Cooling air leaves a fan housing and must be kept from escaping upward over an engine's finned cylinder; this part is the roof of that passage. Measured aft from the crankshaft, the housing's outlet ends at 60 mm with its outer top face 18 mm above its base, and two bosses on the cylinder, 10 mm across with M4 threads, stand at 70 and 90 mm with their tops 17 mm above that base. A wall of 1 mm aluminium sheet closes sides and tail: 80 mm apart inside with the bosses midway between them, tail face at 102 mm, inside corner radius 25 mm, upper edge level with the bosses. The roof is joined to it for good, sees only air pressure, heat and vibration, and 150 are needed each year.

Between boss tops and the housing's upper face there is 1 mm, so a flat 1 mm sheet lies on the bosses and ends level with the housing. I laser-cut it from 5052-H32, which welds well to the aluminium wall; both are anodised together afterwards.

The outline follows the outside of the wall: 82 mm wide, ending at 103 mm, with 26 mm corner radii. Sheet edge and wall face are then flush, and the seam can be run along the outside without filler plates.

At the front it starts at 60.3 mm. The 0.3 mm gap keeps the sheet from rubbing on the housing, and little air is lost through it.

Two 4.5 mm holes take M4 screws into the bosses. They hold roof and wall together as one removable hood, so the fins can be cleaned.

The model, in CadQuery:

```python
"""Cylinder cowl. y runs aft from the crankshaft; z = 0 is the cylinder's axis, 34 mm below the housing's base."""

import cadquery as cq

CLEAR = {2.5: 2.9, 3: 3.4, 4: 4.5, 5: 5.5, 6: 6.6}  # clearance holes
SNOUT_Y = 60
DUCT_W, DUCT_TAIL_Y, DUCT_R = 80, 102, 25  # inside the wall: width, tail face, corner radius
COWL_T = 1
COWL_TOP = 52
COWL_Y = SNOUT_Y + 0.3
COWL_SCREW_YS = (70, 90)


def duct_plan(grow, front, z, height):
    """The room round the cylinder, seen from above."""
    width, length = DUCT_W + 2 * grow, DUCT_TAIL_Y + grow - front
    return (
        cq.Workplane("XY", origin=(0, front, z))
        .box(width, length, height, centered=(True, False, False))
        .edges("|Z and >Y")
        .fillet(DUCT_R + grow)
    )


screw_holes = (
    cq.Workplane("XY", origin=(0, 0, COWL_TOP - COWL_T))
    .pushPoints([(0, y) for y in COWL_SCREW_YS])
    .circle(CLEAR[4] / 2)
    .extrude(COWL_T)
)

cowl = duct_plan(COWL_T, COWL_Y, COWL_TOP - COWL_T, COWL_T).cut(screw_holes)

result = cowl
```
